A delivery robot's battery sits in an open-topped box of 1.9 mm steel sheet, and this part finishes the box's upper edge so that a 3 mm deck can be screwed down and taken off again. Measured from the box's centre, the walls' outer faces stand at x = ±320, and at y = ±180 as far as x = ±190 but y = ±120 beyond. The deck has 5.5 mm holes for M5 screws at (−311, ±60), (−150, ±169), (0, ±169), (135, ±169) and (311, ±109). A battery of 300 × 200 mm, centred at x = −36, must lift out through the opening. When the robot is carried by its upper frame, about 45 kg hangs on this joint. Forty are needed a year.

Ten screws share 45 kg, so each pulls with only 44 N. The thread decides more than the load: M5 has a pitch of 0.8 mm, and 1.9 mm sheet would give it little more than two turns. I therefore cut a separate ring from 4.76 mm mild steel, which gives six, and weld it to the walls. A laser cuts it in one piece without tools.

The ring follows the box, from 3 mm outside the walls' outer faces to 20 mm inside them. That leaves metal on both sides of every tapped hole.

At the battery's rear corners this band would end at y = ±100, exactly where the battery's sides are. There I cut the opening back, so that the battery has 8 mm to spare all round.

The part in CadQuery (millimetres):

```python
"""Box rim."""

import cadquery as cq

LEFT = 1
RIGHT = -1
SIDES = (LEFT, RIGHT)
THIN = 1.9
RIM_T = 4.76
BEND_R = 2  # inside radius in thin sheet
BOX_X, BOX_Y, BAY_X, BAY_Y = 320, 120, 190, 180
RIM_OUT, RIM_IN, BATTERY_ROOM = 3, 20, 8  # the rim is cut back so far round the battery
RIM_SCREWS = [(x, s * y) for x, y in ((-311, 60), (-150, 169), (0, 169), (135, 169), (311, 109)) for s in SIDES]
BATTERY = (300, 200, 90)
BATTERY_X = -36


def box_plan(grow=0):
    """The box in plan, as thick as the rim: narrow at the axles, wide at the battery."""
    x, y = BAY_X + grow, BOX_Y + grow
    bay = cq.Workplane("XY").rect(2 * x, 2 * (BAY_Y + grow)).extrude(RIM_T).edges("|Z").fillet(BEND_R + THIN)
    return (
        cq.Workplane("XY")
        .rect(2 * (BOX_X + grow), 2 * y)
        .extrude(RIM_T)
        .union(bay)
        .edges("|Z")
        .filter(lambda e: abs(abs(e.Center().x) - x) < 0.1 and abs(abs(e.Center().y) - y) < 0.1)
        .fillet(BEND_R)
    )


battery_opening = (
    cq.Workplane("XY")
    .center(BATTERY_X, 0)
    .rect(BATTERY[0] + 2 * BATTERY_ROOM, BATTERY[1] + 2 * BATTERY_ROOM)
    .extrude(RIM_T)
    .edges("|Z")
    .fillet(BATTERY_ROOM - 2)
)

rim = (
    box_plan(RIM_OUT)
    .cut(box_plan(-RIM_IN))
    .cut(battery_opening)
    .faces(">Z")
    .workplane(origin=(0, 0, 0))
    .pushPoints(RIM_SCREWS)
    .hole(2 * 2.5)
)

result = rim
```
